The top of a slim hand-held radio remote, with keys for up, stop, down and pairing.

Datum: middle of the remote, Z from its back (mm).
- It lies in a tray with an opening of 42 × 128, corners R6, on a ledge at Z 8.4. The tray's rim ends at Z 9.6; the face may reach Z 10.5.
- Four switches on the centre line at Y 20.7, 6.9, −6.9 and −20.7. Their tops are at Z 8.0, travel 0.25, force 1.6 N.
- Circuit board: top at Z 6.5, to be held down. Pegs of 2 pass through it at X ±14.2, Y −50 and 31.5, up to Z 7.7.
- An indicator light shines at Y 29.7.
- A rib 1 thick stands on the tray's floor (Z 1.4) at X 18, from Y −27.6 to 27.6. It ends at Z 8.65, and stops the keys' free side.
- The tray's side walls, at X ±20.2, have ledges 9 wide at Y ±48. They reach in to X ±19.55, undersides at Z 3.35.
- It is not opened again after assembly. 100,000 a year.

Separate keys would add parts and assembly, so the keys are part of the plate. Five slits, 33 long at 13.8 pitch, cut four strips that stay joined at both ends. The plate is 1.6 thick, thinned to 1.0 there so that the strips bend.

A short post under each strip ends 0.3 above its switch. A full press bows the strip by 0.3 + 0.25 = 0.55. Its end toward −X is fixed. Toward +X the plate's edge is thinned too and cut back by 0.5, so that it lies free of the tray's ledge and rim and can sink by 9.0 − 8.65 = 0.35 onto the rib. The strip's strain thus lies between 3 × 0.5 × 0.55 / 16.5² = 0.3%, with that end free, and 24 × 0.5 × 0.55 / 33² = 0.6%, with it fixed. ABS stands both. The strip's own stiffness adds to the switch's force, so the feel needs a trial.

Sunk signs, 0.15 deep, let a thumb find up, stop and down. A small hole passes the light.

Four hollow bosses fit over the pegs and end on the board, at Z 6.5. They don't clamp it: it can lift by the hooks' play under the ledges, 3.35 − 3.2 = 0.15. Four hooks, 8 wide, snap under the tray's ledges. Injection moulding makes all this in one piece, with slides for the hooks' barbs.

The model, in CadQuery:

```python
"""Remote face."""

from math import atan, degrees, radians, tan
import cadquery as cq

DRAFT = 0.6  # degrees
SLOPE = tan(radians(DRAFT))
HOOK_W, HOOK_T, HOOK_GAP, BARB, BARB_L, CATCH_PAD = 8, 1.2, 0.1, 0.5, 1.5, 0.15
REMOTE_ARM = 5.2
HOOK_NECK = CATCH_PAD + BARB + HOOK_GAP
BOSS_D = 4.4
BOARD_HOLE = 2.3
TACT_GAP = 0.3
REMOTE_W, REMOTE_L, REMOTE_T, REMOTE_CORNER = 44, 130, 10, 7
REMOTE_RIM = 1
REMOTE_GAP = 0.15
SLITS, SLIT_PITCH, SLIT_L, SLIT_W, SINK_GAP = 5, 13.8, 33, 0.6, 0.5
DOT_Y, DOT_D, SIGN_W, SIGN_H, SIGN_LINE = 29.7, 1, 4.6, 1.7, 0.5
STRIP_YS = [((SLITS - 2) / 2 - k) * SLIT_PITCH for k in range(SLITS - 1)]  # up, stop, down, pair
KEYS_L = (SLITS - 1) * SLIT_PITCH
REMOTE_WALL = 1.8
REMOTE_FACE_T = 1.6
REMOTE_KEY_T = 1
REMOTE_LEDGE = REMOTE_T - REMOTE_FACE_T
REMOTE_HOOKS = [
    cq.Location(cq.Vector(s * (REMOTE_W / 2 - REMOTE_WALL), y, REMOTE_LEDGE), cq.Vector(0, 0, 1), 90 - 90 * s)
    for s in (-1, 1)
    for y in (-48, 48)
]
HAND_BOARD_T = 1
HAND_BOARD_Z = 5.5
HAND_BOARD_TOP = HAND_BOARD_Z + HAND_BOARD_T
HAND_PEG_X = 14.2
HAND_PEG_YS = (-50, 31.5)
HAND_TACT_H = 1.5
HAND_PEGS = [(x, y) for x in (-HAND_PEG_X, HAND_PEG_X) for y in HAND_PEG_YS]


def level(z):
    return cq.Workplane("XY", origin=(0, 0, z))


def slab(x0, x1, y0, y1, root, tip, draft=DRAFT):
    """A rib, pad or pocket that narrows from its root level to its tip level."""
    return (
        level(root)
        .center((x0 + x1) / 2, (y0 + y1) / 2)
        .rect(abs(x1 - x0), abs(y1 - y0))
        .extrude(tip - root, taper=draft)
    )


def post(d, root, tip):
    """A round boss or cored hole about Z, d across at its root."""
    return (
        cq.Workplane("XZ")
        .polyline([(0, root), (d / 2, root), (d / 2 - abs(tip - root) * SLOPE, tip), (0, tip)])
        .close()
        .revolve(360, (0, 0), (0, 1))
    )


def snap_hook(root, width, arm):
    """An arm that hangs from its root level past the seam, Z = 0, inside a wall whose face is X = 0."""
    tip, barb = -arm - BARB_L, -CATCH_PAD - HOOK_GAP
    neck = [(-HOOK_NECK, 0), (-HOOK_NECK, -arm), (barb, -arm), (barb, -arm - 0.4), (-HOOK_NECK - HOOK_GAP, tip), (1, tip), (1, 0)]
    return slab(-HOOK_NECK - HOOK_T, 0.6, -width / 2, width / 2, root, tip).cut(
        cq.Workplane("XZ").polyline(neck).close().extrude(HOOK_W, both=True)
    )


inset = REMOTE_RIM + REMOTE_GAP
edge, under = REMOTE_W / 2 - inset, REMOTE_T - REMOTE_KEY_T
up, stop, down, _ = STRIP_YS

face = (
    level(REMOTE_LEDGE)
    .box(REMOTE_W - 2 * inset, REMOTE_L - 2 * inset, REMOTE_FACE_T, centered=(True, True, False))
    .edges("|Z")
    .fillet(REMOTE_CORNER - inset)
    .faces(">Z")
    .edges()
    .fillet(0.3)
)
face = face.cut(slab(edge - SINK_GAP, REMOTE_W, -KEYS_L / 2, KEYS_L / 2, REMOTE_LEDGE, REMOTE_T, 0))
face = face.cut(slab(-SLIT_L / 2 - 1, REMOTE_W, -KEYS_L / 2 - 1, KEYS_L / 2 + 1, REMOTE_LEDGE, under, 0))  # thin, so that the strips bend

# slits, wider below for the mould's sake
face = face.cut(
    level(under)
    .rarray(1, SLIT_PITCH, 1, SLITS)
    .rect(SLIT_L + 0.5, SLIT_W + 0.5)
    .extrude(REMOTE_KEY_T, taper=degrees(atan(0.25 / REMOTE_KEY_T)))
)
face = face.cut(cq.Solid.makeCone(DOT_D, DOT_D / 2, REMOTE_FACE_T, cq.Vector(0, DOT_Y, REMOTE_LEDGE)))

# up, stop and down, sunk so that a thumb finds them
for y, rise in ((up, SIGN_H), (stop, 0), (down, -SIGN_H)):
    line = [(-SIGN_W / 2, y - rise / 2), (0, y + rise / 2), (SIGN_W / 2, y - rise / 2)]
    outline = [(x, v - SIGN_LINE / 2) for x, v in line] + [(x, v + SIGN_LINE / 2) for x, v in line[::-1]]
    face = face.cut(level(REMOTE_T).polyline(outline).close().extrude(-0.15))

for y in STRIP_YS:
    face = face.union(post(2, under, HAND_BOARD_TOP + HAND_TACT_H + TACT_GAP).translate((0, y, 0)))

for x, y in HAND_PEGS:  # hold the board on its pegs
    face = face.union(post(BOSS_D, REMOTE_LEDGE, HAND_BOARD_TOP).translate((x, y, 0)))
    face = face.cut(post(BOARD_HOLE, HAND_BOARD_TOP, REMOTE_LEDGE).translate((x, y, 0)))

hook = snap_hook(0.1, HOOK_W, REMOTE_ARM).val()
for place in REMOTE_HOOKS:
    face = face.union(cq.Workplane(obj=hook.moved(place)))

result = face
```
